On a garden-hose connector a spring pushes the release sleeve toward the mouth with 8 N, and this piece stops it there, also when the sleeve snaps forward from a 4 mm pull. It sits on the polypropylene body, 24 mm across with a small chamfer at its mouth; measured back from the mouth, the body has a groove 23 mm across from 2.25 to 4 mm, and the sleeve's shoulder, with a 29.6 mm opening, must rest at 3.8 mm, while ahead of that shoulder the sleeve's bore is 31.3 mm. The spigot's shoulder comes right up to the mouth, so nothing may stand ahead of it; the piece is put on last, from the mouth, works in water and grit, and is needed 100,000 times a year.

With only 8 N to hold and assembly from the mouth, a ring that snaps on is enough; screws or a thread would find little room in 3.8 mm.

I mould it in polypropylene, which bears the stretch. A barb 0.45 mm high must pass the 24 mm body, so the ring grows from 23.1 to 24 mm, about 4%. The barb's rear slopes, to ride over the chamfer. Its front is square, and the sleeve's push holds it against the groove's wall.

The ring is 30.8 mm across. That gives the sleeve's shoulder 0.6 mm to rest on all round and leaves 0.25 mm to the bore outside it. It is 3 mm long, so its front stays 0.8 mm behind the mouth, and its front edge is rounded by 1 mm. The mould parts at the ring's back, and the two halves of the bore meet at the barb.

CAD program (FreeCAD, mm):

```python
"""Stop ring. z runs toward the back; the body's mouth lies at z = 1.7."""

from math import radians, tan

import FreeCAD as App
import Part
from FreeCAD import Vector

DRAFT = 1
BODY_D = 24
STOP_D, STOP_Z, STOP_L, BARB, BARB_L = 30.8, 2.5, 3, 0.45, 1.5
STOP_END = STOP_Z + STOP_L


def slope(angle):
    return tan(radians(angle))


def boss(d, foot, end, draft):
    """A round boss or core pin, d across at its foot, that narrows toward its end."""
    length = abs(end - foot)
    return Part.makeCone(
        d / 2, d / 2 - length * slope(draft), length, Vector(0, 0, foot), Vector(0, 0, end - foot)
    )


r, catch = BODY_D / 2, STOP_END - BARB_L
bore = [
    Part.makeCone(r + 0.1, r + 0.05, catch - STOP_Z, Vector(0, 0, STOP_Z)),
    Part.makeCylinder(r - BARB, 0.7, Vector(0, 0, catch)),
    Part.makeCone(r - BARB, r - 0.1, BARB_L - 0.7, Vector(0, 0, catch + 0.7)),
]
stop_ring = boss(STOP_D, STOP_END, STOP_Z, DRAFT)
front_edges = [e for e in stop_ring.Edges if e.BoundBox.ZMax < STOP_Z + 0.1]
stop_ring = stop_ring.makeFillet(1, front_edges)
for section in bore:
    stop_ring = stop_ring.cut(section)

result = stop_ring
Part.show(result)
```
